A satellite's solar panel turns on four eyes in a row, in two forked hinges, and only the outermost two eyes may locate it; this pin sits in the inner fork of a hinge, where it carries a spring but must let its eye lie up to 0.25 mm off centre in any direction. From the pin's outer end, the fork's lugs, reamed to 2.48 mm for a press fit, lie at 0 to 3 and 8 to 11 mm, the eye, bored 2.55, at 3.5 to 7.5 with a loose PTFE washer, 2.6 mm in the bore and 0.3 mm thick, on either side, and a coiled spring of 3.1 mm bore at 11.5 to 26. It works dry in vacuum, from -40 to +60 °C, and eight a year are needed.

A plain 2.5 mm pin would leave the eye only 0.025 mm of play to each side, and the two hinges would have to line up that closely. The pin is therefore waisted to 2.0 mm under the eye, which gives 0.275 mm. The waist runs from 3.3 to 7.7 mm, 0.2 mm past the eye at both ends, so the full diameter still fills both lugs. The washers let the eye slide just 0.2 mm either way, which keeps it over the waist.

It is cut from drawn 304 rod and the waist is turned. Both lands are then ground to m6 for the press fit. A length of 28 mm supports the whole spring with 2 mm to spare, and small chamfers at its ends lead the pin into the lugs. It is pushed in inner end first, though, so the outer land follows the waist into its lug, and a square edge there, 0.02 to 0.03 mm larger than the bore, could shave it. That edge, at 3.3 mm, therefore has a 0.1 mm chamfer; the full diameter still reaches 3.2 mm, past the lug.

The part in CadQuery (millimetres):

```python
"""Inner hinge pin."""

import cadquery as cq

LEAD_IN = 0.3
HINGE_LONG = 82
EYE = 4
EYE_X = 35.5
PIN_D = 2.5
PIN_LONG = 28
PIN_WAIST = (2, EYE + 0.4)  # under a panel's inner eyes: they float by 0.28, and the panel turns on its outer two
LAND_LEAD = 0.1  # chamfer that leads the outer land, behind the waist, into its lug


def make_sleeve(outside, bore, long):
    return cq.Workplane("XY").circle(outside / 2).circle(bore / 2).extrude(long)


WAIST_FROM = HINGE_LONG / 2 - EYE_X - PIN_WAIST[1] / 2


def make_rod(d, long, edge=LEAD_IN):
    return cq.Workplane("XY").circle(d / 2).extrude(long).edges("%CIRCLE").chamfer(edge)


pin = make_rod(PIN_D, PIN_LONG).cut(make_sleeve(2 * PIN_D, *PIN_WAIST).translate((0, 0, WAIST_FROM)))
pin = (
    pin.edges("%CIRCLE")
    .filter(lambda e: abs(e.radius() - PIN_D / 2) + abs(e.Center().z - WAIST_FROM) < 0.01)
    .chamfer(LAND_LEAD)
)

result = pin
```
